This member closes the top of a four-legged indoor test stand at the back. It spans the 1,117.6 mm between two mild steel end frames, and its top lies level with the stand's top. At each end it meets a leaning rear leg and, flush beside it, a level tie 50.8 mm high. Two steel cross members, 50.8 mm wide and 25.4 mm high, end flush with the top on its front face, centred 50.4 and 303.3 mm right of mid-span; they bring up to 150 N each. People lean on it with 500 N anywhere, and it may bend 1 mm at most. Two are needed a year.

A plain length of square steel tube does this job: saw it, drill one hole and weld it in. The 50.8 mm section matches the tie's height, so each square-cut end lies wholly on leg and tie and can be welded all round. It also gives the cross members a flat face to butt against.

With a 3 mm wall the section's second moment is about 210,000 mm⁴. A person's 500 N at mid-span then bends it 500 × 1,118³ / (48 × 210,000 × 210,000) = 0.33 mm even if the ends were free to tilt. A 30 mm tube of the same wall and corners would bend 1.9 mm.

Welding closes both ends, and the trapped air would expand and blow through the last of the bead. A 4 mm vent at mid-length lets it out. It goes in the underside, out of sight.

CAD program (CadQuery, mm):

```python
"""Rear beam. The origin is in the middle of the tube at mid-span; X points right, Y up and Z to the front."""

import cadquery as cq

TUBE, TUBE_R = 50.8, 4.8
TUBE_WALL = 3
FRAME_L = 1219.2
VENT = 4  # lets the air out of each welded tube
SPAN = FRAME_L - 2 * TUBE

bore = (
    cq.Workplane("XY")
    .box(SPAN, TUBE - 2 * TUBE_WALL, TUBE - 2 * TUBE_WALL)
    .edges("|X")
    .fillet(TUBE_R - TUBE_WALL)
)
vent = (
    cq.Workplane("XZ", origin=(0, -TUBE / 2, 0))
    .circle(VENT / 2)
    .extrude(-2 * TUBE_WALL)
)
tube = (
    cq.Workplane("XY")
    .box(SPAN, TUBE, TUBE)
    .edges("|X")
    .fillet(TUBE_R)
    .cut(bore)
    .cut(vent)
)

result = tube
```
